At a greasing point, a hub is set down by hand on three pegs while a nozzle between them puts a dab of grease on its underside.

- The pegs stand on a 10 mm deck, on a 96 mm circle, each over a 6.6 mm hole for a screw from below.
- The hub's flange, 120 mm across, rests on the peg tops. Its boss, 64 mm across and 15 mm deep, hangs between them.
- The nozzle's face is 12 mm above the deck. The boss should end 0.5 to 1.5 mm above it.
- The flange's machined face must not be scratched, at 600 hubs a day.
- Grease gets everywhere and is wiped off.
- 36 pegs a year.

Height comes first: 12 mm of nozzle, 15 mm of boss and a 1 mm gap make 28 mm.

On a 96 mm circle, a peg thicker than 32 mm would touch the boss. Bar of 28 mm leaves 2 mm at each peg and still gives the flange a broad seat.

Acetal is softer than the hub's face, so it doesn't scratch it, and grease does it no harm. Bar at its stock diameter only has to be cut off, faced, chamfered 0.5 mm and tapped.

The M6 thread is 18 mm deep from below and stays blind. The top is left plain, with no screw head to mark the hub and no hole to collect grease.

CAD program (OpenSCAD, mm):

```openscad
// Peg.

$fn = 96;

PITCH = 1;  // M6
LEAD_IN = 0.5;

PEG_D = 28;
PEG_H = 28;

TAP_D = 6;
TAP_DEPTH = 18;
TAP_DRILL = TAP_D - PITCH;

eps = 0.01;

// A plain cylinder with a lead-in on each outside corner.
module peg(d, length) {
    rotate_extrude()
        polygon([
            [0, 0],
            [d / 2 - LEAD_IN, 0],
            [d / 2, LEAD_IN],
            [d / 2, length - LEAD_IN],
            [d / 2 - LEAD_IN, length],
            [0, length]
        ]);
}

// A blind tapped hole, upward from its mouth at the origin.
module tapped(d, depth) {
    translate([0, 0, -eps]) {
        cylinder(d = d, h = depth + eps);
        cylinder(d = TAP_DRILL, h = depth + 3 * PITCH + eps);
    }
}

difference() {
    peg(PEG_D, PEG_H);
    tapped(TAP_D, TAP_DEPTH);
}
```
